The front plate of a camera head closes an oval housing against dust and splashing water. Design the seal between them.

- The plate sits in an oval recess, 279 × 117 mm. Its ends have a radius of 34.5 mm about points 105 mm either side of the middle, joined by long arcs.
- The seal rests on a ledge 3.8 mm wide round the recess. At the four screws, (±105, ±30), the ledge has ears 9 mm wide.
- Spacer washers, 6 mm across, stand round the screws and hold the gap at 2 mm.
- Four M4 screws are all that presses the plate down, and it must not bow between them.
- IP54, 0 to 40 °C, damp mine air. The plate comes off for service.
- 100 a year.

With only four screws on a plate nearly 280 mm long, a solid rubber seal would bow it and leak midway. A soft one is needed: closed-cell EPDM foam, which stands damp air and takes up no water. I make it 3 mm thick, so the 2 mm gap squeezes it by a third all round, and the spacer washers keep it from being crushed.

The outline is 0.3 mm smaller all round than the recess, so it drops in without buckling. The band is 3.5 mm wide and covers the ledge.

At the screws the band grows ears. Their holes are 5.8 mm, a light grip on the 6 mm washers, so that washers and gasket go in together. If the ears were as narrow as the ledge's 9 mm, only 1.6 mm of foam would remain beside each hole and would tear. I make them 13 mm wide, which leaves 3.6 mm.

It is cut flat by laser, since 100 a year don't pay for a die.

The model, in CadQuery:

```python
"""Face gasket."""

from math import asin, cos, sin
import cadquery as cq

OVAL_HALF, OVAL_HIGH, OVAL_TIP = 143, 62, 38
RIM_WALL = 3.5
LEDGE = 3.8
FACE_GASKET = (3, 2)
FACE_LIMITER = (4.3, 6)
FACE_SCREWS = [(x, y) for x in (-105, 105) for y in (-30, 30)]
GASKET_EAR = 13
BOSS_ROOT = 12


def oval(inset=0):
    """The camera housing's section: two long arcs and two round tips."""
    tip = OVAL_HALF - OVAL_TIP
    long_r = (tip ** 2 + OVAL_HIGH ** 2 - OVAL_TIP ** 2) / (2 * (OVAL_HIGH - OVAL_TIP))
    turn = asin(tip / (long_r - OVAL_TIP))
    x, y = tip + (OVAL_TIP - inset) * sin(turn), (OVAL_TIP - inset) * cos(turn)
    return (
        cq.Workplane("XY")
        .moveTo(x, y)
        .threePointArc((0, OVAL_HIGH - inset), (-x, y))
        .threePointArc((inset - OVAL_HALF, 0), (-x, -y))
        .threePointArc((0, inset - OVAL_HIGH), (x, -y))
        .threePointArc((OVAL_HALF - inset, 0), (x, y))
        .close()
    )


def ledge_opening(ear, height, inset=RIM_WALL + LEDGE):
    """Inside the ledge, less an ear of that width round each face screw."""
    ears = (
        cq.Workplane("XY")
        .pushPoints([(x, y + BOSS_ROOT / 2 * y / abs(y)) for x, y in FACE_SCREWS])
        .slot2D(BOSS_ROOT + ear, ear, 90)
        .extrude(height)
    )
    return oval(inset).extrude(height).cut(ears)


screw_holes = (
    cq.Workplane("XY")
    .pushPoints(FACE_SCREWS)
    .circle((FACE_LIMITER[1] - 0.2) / 2)
    .extrude(FACE_GASKET[0])
)

gasket = (
    oval(RIM_WALL + 0.3)
    .extrude(FACE_GASKET[0])
    .cut(ledge_opening(GASKET_EAR, FACE_GASKET[0]))
    .cut(screw_holes)
)

result = gasket
```
